- Drives the camshaft of a small four-stroke engine at half crankshaft speed; crankshaft up to 4,800 rpm.
- Datum: crankshaft axis and the shaft's shoulder.
- Shaft seat: 26.01 diameter, 0.6 fillet at the shoulder, 13 long up to a ball bearing whose inner ring is 33.6 across.
- Key: 4 wide, its top 14.5 from the axis.
- Mating gear: 56 teeth, module 1.5, 20° pressure angle, axis 63 away, teeth from 0 to 10 off the shoulder.
- With the marks aligned, one of its tooth gaps faces the crankshaft, 53° clockwise from the key as seen from the bearing.
- The camshaft takes up to 1.2 N·m from the valve springs.
- Splash oil. 30,000 a year.

Half speed against 56 teeth means 28 teeth, with a pitch diameter of 42 mm. The load is light: 1.2 N·m at the mating gear's 42 mm pitch radius is 29 N on the teeth. Sintered steel carries that, and pressing forms teeth and keyway in one stroke with no gear cutting. The gear is hardened and its bore ground.

The bore is 25.98 mm, a 0.03 mm press fit; the key sets the angle. The keyway reaches 14.7 mm from the axis, which leaves 4.3 mm under the tooth roots. A chamfer of about 0.7 mm at the shoulder end clears the shaft's fillet.

The teeth are 10 mm wide, like their mate's. A 33 mm hub fills the last 3 mm to the bearing and touches only its inner ring. One tooth stands at 53° from the key, with a small dimple below it as the timing mark.

The part in FreeCAD (millimetres):

```python
"""Crank gear. The crankshaft's axis is y; the shaft's shoulder lies at y = 37, the bearing at y = 50, and the key points to +z."""

import math
import FreeCAD as App
import Part
from FreeCAD import Vector


def polar(r, angle, y=0):
    return Vector(r * math.cos(math.radians(angle)), y, r * math.sin(math.radians(angle)))


BEARING_Y = (-28, 50)  # inner faces
GEAR_SEAT_D = 26
MODULE, TEETH, GEAR_Y = 1.5, (28, 56), (37, 47)
CAM_ANGLE = 143  # from +x, toward +z
BACKLASH = 0.1
CRANK_GEAR_HUB = 33
KEYS, KEY_W = [(-86, 9.4, 10), (43, 10.5, 10)], 4  # y, floor, length: rotor and timing gear
WAY = Vector(0, 1, 0)


def gear_outline(module, teeth, phase, y, backlash=BACKLASH):
    """Involute teeth of 20 degrees; the middle of one lies at the angle phase."""
    pitch = module * teeth / 2
    base, root, tip = pitch * math.cos(math.radians(20)), pitch - 1.25 * module, pitch + module
    foot, step = max(base, root), 360 / teeth

    def roll(r):
        a = math.acos(min(base / r, 1))
        return math.tan(a) - a

    def half(r):
        return math.degrees((math.pi * module - backlash) / 4 / pitch + roll(pitch) - roll(r))

    def arc(*spots):
        return Part.Arc(*(polar(r, angle, y) for r, angle in spots)).toShape()

    edges = []
    for k in range(teeth):
        a = phase + k * step
        if foot > root:
            edges.append(Part.makeLine(polar(root, a - half(root), y), polar(foot, a - half(foot), y)))
        edges.append(arc(*((r, a - half(r)) for r in (foot, pitch, tip))))
        edges.append(arc(*((tip, a + t) for t in (-half(tip), 0, half(tip)))))
        edges.append(arc(*((r, a + half(r)) for r in (tip, pitch, foot))))
        if foot > root:
            edges.append(Part.makeLine(polar(foot, a + half(foot), y), polar(root, a + half(root), y)))
        edges.append(arc(*((root, a + t) for t in (half(root), step / 2, step - half(root)))))
    return Part.Face(Part.Wire(edges))


stock = 0
length = BEARING_Y[1] - GEAR_Y[0]
start = Vector(0, GEAR_Y[0], 0)

gear = gear_outline(MODULE, TEETH[0], CAM_ANGLE, GEAR_Y[0]).extrude(WAY * (GEAR_Y[1] - GEAR_Y[0]))
hub = Part.makeCylinder(CRANK_GEAR_HUB / 2, BEARING_Y[1] - GEAR_Y[1], Vector(0, GEAR_Y[1], 0), WAY)
body = gear.fuse(hub).removeSplitter()

# bore and keyway
bore = Part.makeCylinder(GEAR_SEAT_D / 2 - 0.01 - stock, length, start, WAY)
keyway = Part.makeBox(KEY_W, length, KEYS[1][1] + KEY_W + 0.2, Vector(-KEY_W / 2, GEAR_Y[0], 0))
body = body.cut(bore.fuse(keyway).removeSplitter())

# chamfer at the mouth of the bore
mouth_r, lead_in = (GEAR_SEAT_D - 1) / 2, 1.2
body = body.cut(Part.makeCone(mouth_r + lead_in, mouth_r, lead_in, start, WAY))

# timing mark
body = body.cut(Part.makeCone(1.1, 0.7, 0.4, polar(18.5, CAM_ANGLE, GEAR_Y[1]), -WAY))

result = body.removeSplitter()
Part.show(result)
```
